Each wheel of a tracked pool cleaner turns on a fixed plastic axle, and this is the bearing between them. Distances run outward from the chassis shoulder; mm.

- Axle: ASA, 23.8 across at the shoulder, narrowing by 0.6° a side to its end at 30.8. A slot about 4 wide cuts across it, 12 deep from the end.
- Shoulder: a ring from 30.4 to 35 across.
- Wheel hub: acetal, bore 30 at the shoulder plane with the same taper. Its inner face starts at 2.6 and it ends at 30.5.
- End disc: acetal, 38 across, screwed to the axle with its inner face at 30.8. It keeps wheel and bearing on. Two lugs of its own stand 8 deep in the axle's slot and reach out to 20.6 across; the bearing must stay outside them.
- The wheel must turn freely, and the bearing must not turn on the axle.
- Radial load: about 120 N running, 220 N at peak. Speed 30 rpm.
- It runs wet, in chlorinated or salt water with fine sand, and gets no grease.
- Number needed: 200,000 a year.

HDPE takes up almost no water, so the running gap stays as moulded, and it slides on acetal without grease. Load is no problem: 220 N on about 30 × 28 mm is 0.26 MPa, at 0.05 m/s.

The sleeve is injection moulded and follows the taper of axle and hub, so it needs no machining. It has 0.12 mm of room a side on the axle and 0.14 in the wheel, which leaves a wall of about 2.8 mm.

A flange 38 mm across and 2.3 thick lies on the shoulder and takes the wheel's inward thrust, with 0.3 mm of play to the hub. At the outer end two lugs reach inward into the axle's slot. They stop the sleeve from turning, so all the wear is between sleeve and wheel, and a worn sleeve can be changed. Chamfers at both ends help it on.

The part in FreeCAD (millimetres):

```python
"""Axle bushing. The wheel runs on it; two lugs key it to the chassis. It tapers with the draft. z = 0 lies on the shoulder."""

import math
import FreeCAD as App
import Part
from FreeCAD import Vector

DRAFT = 0.6
HUB_BORE = 30
HUB_END = 190
AXLE_D = 23.8
RIM_X = 159.5


def lean(height, degrees=DRAFT):
    return abs(height) * math.tan(math.radians(degrees))


def frame(us, vs, z, inset=0):
    (u0, u1), (v0, v1) = sorted(us), sorted(vs)
    points = [(u0 + inset, v0 + inset), (u1 - inset, v0 + inset), (u1 - inset, v1 - inset), (u0 + inset, v1 - inset)]
    return Part.makePolygon([Vector(u, v, z) for u, v in points + points[:1]])


def slab(xs, ys, zs, draft=DRAFT):
    """A rib, pad or pocket: xs by ys at the first z, drawn in toward the second."""
    return Part.makeLoft([frame(xs, ys, z, lean(z - zs[0], draft)) for z in zs], True, True)


def round_about(shape, count, start=0):
    return [shape.rotated(Vector(0, 0, 0), Vector(0, 0, 1), start + 360 * k / count) for k in range(count)]


length = HUB_END + 0.3 - RIM_X
bore, out = lambda z: AXLE_D / 2 + 0.12 - lean(z), lambda z: HUB_BORE / 2 - 0.14 - lean(z)
profile = [(bore(0) + 0.6, 0), (19, 0), (19, 2.3), (out(2.3), 2.3), (out(length - 0.8), length - 0.8), (out(length) - 0.6, length), (bore(length), length), (bore(0.8), 0.8)]
wire = Part.makePolygon([Vector(x, 0, z) for x, z in profile + profile[:1]])
bushing = Part.Face(wire).revolve(Vector(0, 0, 0), Vector(0, 0, 1), 360)
lugs = round_about(slab((bore(length) - 1.3, bore(0) + 1), (-1.9, 1.9), (length, length - 10)), 2)
bushing = bushing.multiFuse(lugs).removeSplitter()

result = bushing
Part.show(result)
```
